A reducer's input hub is slid on a keyed motor shaft and must not creep off it. Please design the piece under the end screw that holds it there.

The hub has a 19 mm bore, and its flat end face reaches out to 34 mm. The keyway in the bore is 6 mm wide, reaches 12.3 mm from the axis and is open at that face. The key lies in a closed seat in the shaft. The shaft ends 1 mm below the face and has an M6 thread, 16 deep. A lock washer 10 mm across goes under the screw's head. Nothing limits the height above the face to less than 20 mm.

The screw is tightened to 4 kN. All of it turns at up to 4800 rpm in grease. Two joints in each of 400 robots a year make 800 pieces.

The shaft stands back, so this washer bridges a 19 mm hole and passes the screw's whole force to the hub's rim. That makes bending the question.

With height to spare, thickness solves it in plain S235. The washer is 25 across, 6.6 in the bore and 4 thick. Its section across the middle is (25 - 6.6) x 4² / 6 = 49 mm³. The force moves outward from a mean radius of 4.1 to 11 mm, so the moment is 4000 x 6.9 / π = 8,800 N mm and the mean stress across the section about 180 MPa, under the steel's 235. At 3 mm it would be about 320, and the washer would dish. The bore's edge sees about twice the mean, so it yields a little at the first tightening. The washer still holds: fully yielded, its section carries 1.5 x 235 x 49 = 17,300 N mm, twice the moment.

The 25 mm diameter also covers the end of the keyway, but for its two outer corners, 12.7 mm from the axis. The key stays in regardless, as its seat in the shaft is closed. It is laser cut from sheet, tumbled to take off the burr, and zinc plated.

The part in FreeCAD (millimetres):

```python
"""Cam washer."""

import FreeCAD as App
import Part
from FreeCAD import Vector

CAM_WASHER = (25, 6.6, 4)


def make_ring(outside, bore, height):
    ring = Part.makeCylinder(outside / 2, height)
    return ring.cut(Part.makeCylinder(bore / 2, height))


result = make_ring(*CAM_WASHER)
Part.show(result)
```
